Two swivel castors carry the tail of an 80 kg outdoor robot, and this part joins them to its frame. Taking the point midway between the swivels as datum, the swivels are 125 mm to either side, each castor's top plate is 100 mm across by 85 fore and aft with M8 bolts at 80 × 60, and four M8 screws come down through the frame rails at 136.5 to either side, 25 ahead and behind. The floor pan's underside is 170 mm above the ground and the castors stand 158 high; a kerb can load each with 1 kN, at a wheel that trails its swivel by 36 mm in any direction, in rain and grit, and 100 are needed a year.

The gap between floor pan and castors is 170 − 158 = 12 mm, so the beam is a flat 12 mm plate, milled from 6061 and anodised against the wet.

The worst load comes when both wheels swing inward. Each then stands 136.5 − 89 = 47.5 mm inside its rail, and 1 kN bends the beam with 47.5 N m. I cut a 50 × 110 window in the middle, which saves 0.17 kg. The two strips left beside it measure 42 × 12 together, 1,008 mm³ in bending, so the stress is 47 MPa. That is low for this alloy.

All twelve holes are tapped M8 right through. Frame screws enter from above and castor bolts from below, so no nut is needed where the castor plates cover the beam. At 92 × 360 mm it reaches just past both castor plates.

The part in FreeCAD (millimetres):

```python
"""Castor beam."""

import FreeCAD as App
import Part
from FreeCAD import Vector

SIDES = (-1, 1)  # left, right


def grid(xs, ys):
    return [(x, y) for x in xs for y in ys]


def corners(x, y):
    return grid((-x / 2, x / 2), (-y / 2, y / 2))


def oblong(wide, high, radius, thick):
    block = Part.makeBox(wide, high, thick, Vector(-wide / 2, -high / 2, 0))
    upright = [e for e in block.Edges if e.BoundBox.ZLength > thick / 2]
    return block.makeFillet(radius, upright)


RAIL_IN = 124
RAIL_WIDE = 25
RAIL_Y = RAIL_IN + RAIL_WIDE / 2
CASTOR_X = 460
CASTOR_Y = 125
BEAM_T = 12
BEAM_WINDOW = (50, 110, 12)
CASTOR_HOLES = corners(60, 80)  # the usual castor plate, 100 x 85
BEAM_SCREWS = grid((CASTOR_X - 25, CASTOR_X + 25), (-RAIL_Y, RAIL_Y))

beam = oblong(92, 2 * CASTOR_Y + 110, 8, BEAM_T)
beam = beam.cut(oblong(*BEAM_WINDOW, BEAM_T))

places = [(x, y + side * CASTOR_Y) for side in SIDES for x, y in CASTOR_HOLES]
places += [(x - CASTOR_X, y) for x, y in BEAM_SCREWS]
beam = beam.cut([Part.makeCylinder(8 / 2, BEAM_T, Vector(x, y, 0)) for x, y in places])

result = beam
Part.show(result)
```
